Design the rocker that splits one pull between two pairs of fingers in a prosthetic hand. Datum: its pivot, with y toward the fingers, seen from above.

- Pivot: a 4 mm steel pin in a slider's fork, 3.2 mm gap. The fork's flat root is 5.1 mm behind the pivot and 12 mm wide.
- Two smaller rockers hang on 3 mm steel pins at (-19.5, 11) and (17, 11). Their forks have 3.2 mm gaps, 10.6 mm wide, closed 3.3 mm ahead of the pin. Their rear edges lie 3.2 mm behind it, and are straight to 8 mm on either side of it.
- This part must stop itself against the fork's root at 11° clockwise and 5° counter-clockwise.
- It must stop the left rocker at 25° both ways, and the right one at 25° clockwise and 7° counter-clockwise.
- Up to 325 N, all on one rocker, pulling up to 8.5 mm to either side of its pin.
- Greased, enclosed, -10 to 50 °C. 40 a year.

All the interfaces lie in one plane, so this is a flat plate: 3 mm hard-rolled phosphor bronze, laser-cut, with the three holes reamed in a jig. Bronze runs well on the steel pins, and 3 mm leaves 0.2 mm of play in the forks. 

The outline does the stopping. The rear edge is two flats, at 11° and 5°, that land face-on on the fork's root. Beside each end eye, shoulders slope at 25° or 7° to meet the small rocker's rear edge the same way.

Each eye is 6 mm wide on a 4 mm neck, so the rocker can swing past it. With a rocker on its stop, its pin carries about 325 × (1 + 8.5/7) = 720 N, or 720/((6 - 3.04) × 3) = 81 MPa beside the hole.

The worst bending is at the pivot: 325 × (19.5 + 8.5) = 9100 N mm. The plate is about 10.8 mm deep there, less the hole, which gives some 170 MPa. Soft phosphor bronze yields near 150 MPa and would bend, so the sheet must be hard-rolled, which yields at 450 MPa or more.

CAD program (CadQuery, mm):

```python
"""Main balance bar. Its rear edge is two flats, which land on the root of the slider's fork."""

import math
import cadquery as cq

DOWEL_D = 3
BIG_DOWEL_D = 4
DOWEL_PLAY = 0.04
BALANCE_T = 3
MAIN_HUB = 5.1
MAIN_HEEL_R = 15
MAIN_LEFT, MAIN_RIGHT = 19.5, 17  # from the pivot across to the small rockers' pins
MAIN_AHEAD, MAIN_EYE, MAIN_NECK = 11, 3, 4
MAIN_SWINGS, SMALL_SWINGS = (11, 5), {"left bar": (25, 25), "right bar": (25, 7)}  # clockwise and counter-clockwise
SMALL_REACH = 7.5
SMALL_REAR = 3.2


def outline(corners):
    """A closed wire through corners (x, y, radius)."""
    points = [cq.Vector(x, y) for x, y, _ in corners]
    wire = cq.Workplane("XY")
    for i, (_, _, r) in enumerate(corners):
        corner = points[i]
        back = (points[i - 1] - corner).normalized()
        ahead = (points[(i + 1) % len(points)] - corner).normalized()
        half = back.getAngle(ahead) / 2
        start = corner + back * (r / math.tan(half))
        middle = corner + (back + ahead).normalized() * (r / math.sin(half) - r)
        end = corner + ahead * (r / math.tan(half))
        wire = wire.lineTo(start.x, start.y) if i else wire.moveTo(start.x, start.y)
        wire = wire.threePointArc((middle.x, middle.y), (end.x, end.y))
    return wire.close()


def sin(degrees):
    return math.sin(math.radians(degrees))


def cos(degrees):
    return math.cos(math.radians(degrees))


def tan(degrees):
    return math.tan(math.radians(degrees))


MAIN_ENDS = {"left bar": (-MAIN_LEFT, MAIN_AHEAD), "right bar": (MAIN_RIGHT, MAIN_AHEAD)}


def main_bar_end(name):
    """From right to left over an eye: the shoulders on both sides of it stop the small bar."""
    x0, y0 = MAIN_ENDS[name]
    sides = []
    for side, swing in zip((1, -1), SMALL_SWINGS[name]):
        shoulder = lambda u: (x0 + side * (u * cos(swing) - SMALL_REAR * sin(swing)), y0 - u * sin(swing) - SMALL_REAR * cos(swing))
        sides.append([(*shoulder(SMALL_REACH + 1.5), 1), (*shoulder((MAIN_NECK / 2 + SMALL_REAR * sin(swing)) / cos(swing)), 0.4),
                      (x0 + side * MAIN_EYE, y0 - 1, 2), (x0 + side * MAIN_EYE, y0 + MAIN_EYE, MAIN_EYE - 0.05)])
    return [*sides[0], *sides[1][::-1]]


front = [*main_bar_end("right bar"), *main_bar_end("left bar")]
right, left = MAIN_SWINGS
rear = lambda x, swing, r: (x, x * tan(swing) - MAIN_HUB / cos(swing), r)
heel = MAIN_HUB * (1 / cos(right) - 1 / cos(left)) / (tan(right) + tan(left))
bar = outline(
    [rear(heel, right, MAIN_HEEL_R), rear(front[0][0], right, 2), *front, rear(front[-1][0], -left, 2)]
).extrude(BALANCE_T)
pivot_hole = cq.Workplane("XY").circle((BIG_DOWEL_D + DOWEL_PLAY) / 2).extrude(BALANCE_T)
pin_holes = (
    cq.Workplane("XY")
    .pushPoints(list(MAIN_ENDS.values()))
    .circle((DOWEL_D + DOWEL_PLAY) / 2)
    .extrude(BALANCE_T)
)

result = bar.cut(pivot_hole).cut(pin_holes)
```
